- Lower half of a robot's right shoulder housing, which swings and carries the arm; 10,000 a year.
- Datum: swing axis at the seam with the upper half; x outward, y back, z up; mm.
- Swing servo's horn: 14 across, face z -28, four M2 at radius 4.
- Ahead of the axis it turns inside a 26 radius.
- Pitch axis: along x at y 14. Two bearings, 21 outside, 4 wide, start at x 13 and 20.4.
- Pitch servo: x -13 to 10, y -10.5 to 23.5, z ±10; its stay is screwed down at (-18.8, -4, -1.25).
- Upper half: screws at (9.5, -14.6), (-17.2, 3), (14.3, 0.6), (18.7, 25.6), seated at z 5.
- Stem's lug: 34° wide, radius 8.6 to 10.4, x 24.7 to 27, forward at rest; stop it at -73° and 203°, where plus turns it upward from the front.
- Cable: 7.6 x 3.8 plug from below, near the axis; a 1.5 lead winds between the bearings.
- Arm's strap: turns with the stem inside a 28.5 radius about x 55.5, y 14, so it comes in to x 27; stay clear of it.
- Load: 90 N at x 55.5, y 14.

Splitting the housing through the pitch axis lets a finished arm be laid in from above. This half is PC-ABS with a 1.8 mm wall, injection moulded along z.

The load puts 90 x 40.5 / 7.4 = 493 N on the outer bearing, so the rings must not rattle. Their seats are 0.06 mm under size. The two bosses beside them end 0.2 mm lower than the other two, so those screws draw the halves on to the rings. Material left between the seats is the shoulder for both rings. Beside the rings the rear boss begins 10.2 mm from the pitch axis, so alone it would cover only their outer 0.3 mm, and their 0.2 mm chamfer would leave 0.1 mm of that. The wall beside the boss therefore comes forward to y 23.4, and the bore between the seats trims it to a radius of 9.5 mm. That gives a shoulder 1 mm high just below the seam, 0.8 mm of it clear of the chamfer.

The foot narrows to a ball shape that turns in its pocket, and ends in a 2.5 mm floor screwed to the horn.

The stop tooth stands at the end wall, in the part of the turn that the lug never sweeps.

The plug comes up through a slot close to the swing axis, where the cable moves least. Ribs keep the lead's loop off the servo, and a 1.4 mm slot grips it before it winds on to the stem.

CAD program (CadQuery, mm):

```python
"""Pod bottom right. It is drawn as the left one, with x outward, and mirrored at the end: in the finished part outward is -x."""

import math
import cadquery as cq

THIN = 1.8
RIB = 1.5
PLATE = 2.5
SEAM, PLAY, DRAFT = 0.3, 0.1, 0.6
SMALL_BOSS = 4.4
SMALL_PILOT = 1.7
M2_HOLE = 2.2
SERVO_HALF = 10
SERVO_PLUG = (7.6, 3.8)
HORN_R = 4
HORN_HOLES = [(HORN_R, 0), (-HORN_R, 0), (0, HORN_R), (0, -HORN_R)]  # M2
ARM_LEAD, LEAD_GRIP = 1.5, 1.4  # the round lead that crosses an arm's joints, and the slots that it is pressed into
OVERRUN = 3  # pan and pitch meet their stops so many degrees beyond the controller's range
HUB_Y = 14
BALL_X = 55.5
POD_R, POD_TOP, POD_FLOOR, POD_FOOT = 25.4, 12.6, 17, 28
POD_OUTLINE = [(26.5, 14), (26, 24), (22, 29.5), (10, 30), (-4, 29.5), (-14.5, 26.3), (-21, 17), (-24.7, 6.6), (-25, -4.4), (-20.8, -14.6), (-12, -22.4), (-0.5, -25.4), (11, -22.7), (19.5, -15), (24.2, -5), (26.1, 5)]
POD_FLOOR_DRAW = [3.5, 3.5, 3.5, 3.5, 3.5, 3.5, 5, 6.4, 6.5, 6.5, 6.5, 6.5, 6.2, 5.2, 4.2, 3.6]  # how far each point draws in at the floor
POD_FLOOR_EASE = [2.4, 2.4, 2.4, 2.4, 2.4, 2.2, 1.5, 1, 1, 1, 1, 1, 1.1, 1.4, 1.8, 2.3]
PITCH_HORN_X = 13
PITCH_BEARINGS = (PITCH_HORN_X, 20.4)  # two 6702 carry the arm, and the servo only turns it. 90 N at the ball put 490 N on the outer one, which is rated 580
POD_SCREWS, POD_CLAMPS = [(9.5, -14.6), (-17.2, 3)], [(14.3, 0.6), (18.7, 25.6)]  # the second pair draws the bearings' seats shut
SEAT_PINCH, CLAMP_GAP = 0.06, 0.2  # the seats are this much smaller than the rings, and the clamps' bosses end this much short
POD_JOINT = 5  # the bottom's bosses end at this height
STAY_SCREW = (-18.8, -4)
COIL_GRIP, COIL_GRIP_TURN, COIL_LANE = (15, 19.4), 140, 4.8  # where and at what angle the inner saddle grips the arm's lead, and its lane under the servo
PITCH_LUG, PITCH_LUG_R = 17, (8.6, 10.4)  # the stem's stop lug: half its angle, and the radii between which it meets the pod's tooth
STRAP_OUT = 28.5
HUB_BORE = 12.4
PITCH_RANGE = (-70, 200)


def span(middle, half):
    return (middle - half, middle + half)


def along(d, start, end):
    """A cylinder on the pitch axis."""
    return cq.Workplane("YZ", origin=(start, HUB_Y, 0)).circle(d / 2).extrude(end - start)


def post(d, root, tip, draft=DRAFT):
    """A drafted boss or core pin, d across at its tip."""
    way = cq.Vector(*tip) - cq.Vector(*root)
    root_r = d / 2 + way.Length * math.tan(math.radians(draft))
    return cq.Workplane(obj=cq.Solid.makeCone(root_r, d / 2, way.Length, cq.Vector(*root), way))


def pilot(d, mouth, floor):
    """The drafted hole for a thread-forming screw, d across at half its depth."""
    depth = (cq.Vector(*floor) - cq.Vector(*mouth)).Length
    return post(d - depth * math.tan(math.radians(0.9)), mouth, floor, 0.9)


def rib(x, y, z, draft=DRAFT):
    """A drafted rib or pocket that grows from the first z to the second, with the given sizes at its tip."""
    root, tip = z
    height = abs(tip - root)
    more = 2 * height * math.tan(math.radians(draft))
    plane = cq.Plane(origin=(sum(x) / 2, sum(y) / 2, root), xDir=(1, 0, 0), normal=(0, 0, 1 if tip > root else -1))
    return cq.Workplane(plane).rect(x[1] - x[0] + more, y[1] - y[0] + more).extrude(height, taper=draft)


def drawn_in(outline, amounts):
    """A closed, counter-clockwise outline with each point moved inward."""
    points = [cq.Vector(*p) for p in outline]
    return [p + cq.Vector(0, 0, 1).cross(points[(k + 1) % len(points)] - points[k - 1]).normalized() * amount for k, (p, amount) in enumerate(zip(points, amounts))]


def stacked(levels):
    wires = []
    for z, points in levels:
        edge = cq.Edge.makeSpline([cq.Vector(p.x, p.y, z) for p in points], periodic=True, parameters=list(range(len(points) + 1)))
        wires.append(cq.Wire.assembleEdges([edge]))
    return cq.Workplane(obj=cq.Solid.makeLoft(wires))


LEAN = math.tan(math.radians(1.5))


def pod_skin(wall=0.0):
    """The pod's lower half. Toward the chest it is a ball about the swing axis."""
    start, end, levels = -1 if wall else SEAM / 2, POD_FLOOR - wall, []
    for k in range(9):
        z = start + (end - start) * math.sin(k * math.pi / 20) / math.sin(0.4 * math.pi)
        share = (1 - math.sqrt(1 - (max(z, 0) / POD_R) ** 2)) / (1 - math.sqrt(1 - (POD_FLOOR / POD_R) ** 2))
        amounts = [LEAN * z + (draw - LEAN * POD_FLOOR) * share**ease + wall * math.hypot(1, draw * share * 2 / POD_FLOOR) for draw, ease in zip(POD_FLOOR_DRAW, POD_FLOOR_EASE)]
        levels.append((-z, drawn_in(POD_OUTLINE, amounts)))
    return stacked(levels)


PITCH_RING_D, PITCH_RING_W = 21, 4  # 6702
COIL_ROOM = (PITCH_BEARINGS[0] + PITCH_RING_W + PLAY / 2, PITCH_BEARINGS[1] - PLAY / 2)  # between the bearings the arm's lead winds on to the stem
PITCH_STOP_X = PITCH_BEARINGS[1] + PITCH_RING_W + PLAY / 2


def pod_seats():
    """The seats of the two pitch bearings, the room between them and the hole for the hub. What is left between the seats is the shoulder of both outer rings."""
    return [along(PITCH_RING_D - SEAT_PINCH, PITCH_HORN_X - 2, COIL_ROOM[0]), along(PITCH_RING_D - 2, *COIL_ROOM), along(PITCH_RING_D - SEAT_PINCH, COIL_ROOM[1], PITCH_STOP_X),
            along(2 * (PITCH_LUG_R[1] + SEAM), PITCH_STOP_X, PITCH_STOP_X + 5)]


def saddles():
    """The ribs that hold the seats; the outer one joins the end wall."""
    spans = [(PITCH_BEARINGS[0] + 0.4, COIL_ROOM[0] - 0.4), (COIL_ROOM[1] + SEAM, 30)]
    return [rib(x, (POD_CLAMPS[0][1], 34), (-20, -0.4)) for x in spans]


def pitch_tooth():
    """It stands in the part of the turn that the stem's lug never sweeps."""
    low, high = PITCH_RANGE
    start, end = (math.radians(a) for a in (180 - low + PITCH_LUG + OVERRUN, 540 - high - PITCH_LUG - OVERRUN))
    inner, outer = PITCH_LUG_R[0] - 1, PITCH_LUG_R[1] + 0.8
    corners = [(r * math.cos(a), r * math.sin(a)) for r, a in ((inner, start), (outer, start), (outer, (start + end) / 2), (outer, end), (inner, end))]
    tooth = cq.Workplane("YZ", origin=(PITCH_STOP_X, HUB_Y, 0)).polyline(corners).close().extrude(BALL_X - STRAP_OUT - SEAM - PITCH_STOP_X)
    return tooth.cut(along(2 * PITCH_LUG_R[0], 0, 30))


def pod_corner_core():
    """From below, it takes the lump out of the corner behind the seats"""
    x, y = POD_CLAMPS[1]
    return rib(span(x, 3.2), span(y + 0.8, 1.1), (-POD_FLOOR - 1, -5.5))


def pod_bowl():
    """The middle of the wall in the pod's ball-shaped foot."""
    return cq.Workplane("XY").sphere(POD_R - 1.6).intersect(cq.Workplane("XY", origin=(0, 0, -POD_FOOT)).circle(16).extrude(POD_FOOT - 10))


def make_pod_bottom_left():
    root, under_servo = -POD_FLOOR - 5, -SERVO_HALF - 1
    (front_x, front_y), (rear_x, rear_y) = POD_CLAMPS
    tops = [*((x, y, POD_JOINT) for x, y in POD_SCREWS), *((x, y, POD_JOINT - CLAMP_GAP) for x, y in POD_CLAMPS), (*STAY_SCREW, -PLATE / 2)]

    below_floor = cq.Workplane("XY", origin=(0, 0, -POD_FLOOR - 40)).rect(100, 100).extrude(40)
    pod = pod_skin().union(cq.Workplane("XY").sphere(POD_R - 0.6).intersect(below_floor))
    pod = pod.union(post(HUB_BORE + 3.6, (0, 0, -POD_FLOOR - 1), (0, 0, -POD_FOOT), 1))
    pod = pod.cut(pod_skin(THIN))
    pod = pod.cut(cq.Workplane("XY").sphere(POD_R - 0.6 - THIN - 0.2).intersect(post(30, (0, 0, -POD_FLOOR + 2.5), (0, 0, -POD_FOOT), 1)))
    pod = pod.cut(post(HUB_BORE, (0, 0, -POD_FLOOR), (0, 0, PLATE - POD_FOOT), 1))

    ribs = [rib(x, span(HUB_Y, RIB / 2 - 0.1), (root, under_servo)) for x in ((-25, COIL_LANE - ARM_LEAD), (COIL_LANE + ARM_LEAD, PITCH_HORN_X + 1))]  # the lead passes between these two
    ribs += [rib(span(PITCH_HORN_X - 0.9, RIB / 2 - 0.1), (-25, front_y), (root, -0.6))]  # keeps its loop off the servo
    ribs += [rib((-30, STAY_SCREW[0]), span(STAY_SCREW[1], RIB / 2 - 0.1), (root, -2)), rib((front_x + 1, rear_x + 3), (rear_y - 2.2, rear_y + 4), (root, -0.6))]  # the last one is the shoulder between the bearings' seats
    bosses = [post(SMALL_BOSS - 0.2, (x, y, root), (x, y, z)) for x, y, z in tops]

    # bosses and ribs, ended inside the wall
    skin = pod_skin(THIN / 2).union(pod_bowl()).union(cq.Workplane("XY").rect(100, 100).extrude(POD_TOP))
    clipped = [solid for feature in [*ribs, *bosses, *saddles()] for solid in feature.intersect(skin).solids().vals()]
    pod = pod.union(cq.Workplane("XY").newObject(clipped))

    for seat in pod_seats():
        pod = pod.cut(seat)
    pod = pod.union(pitch_tooth())

    grip = rib(span(0, 3.4), span(0, LEAD_GRIP / 2), (-6, THIN - POD_FLOOR + PLAY))
    pod = pod.cut(grip.rotate((0, 0, 0), (0, 0, 1), COIL_GRIP_TURN).translate((*COIL_GRIP, 0)))

    # the arm's cable comes in close to the axis
    plug_plane = cq.Plane(origin=(-10.5, 4.5, -POD_FOOT), xDir=(0.4, 1, 0), normal=(0, 0, 1))
    pod = pod.cut(cq.Workplane(plug_plane).slot2D(SERVO_PLUG[0] + 2, SERVO_PLUG[1] + 1.4).extrude(11))

    for x, y, z in tops:
        pod = pod.cut(pilot(SMALL_PILOT, (x, y, z), (x, y, z - 7)))
    pod = pod.cut(pod_corner_core())
    return pod.cut(cq.Workplane("XY", origin=(0, 0, -POD_FOOT)).pushPoints(HORN_HOLES).circle(M2_HOLE / 2).extrude(PLATE))


result = make_pod_bottom_left().mirror("YZ")
```
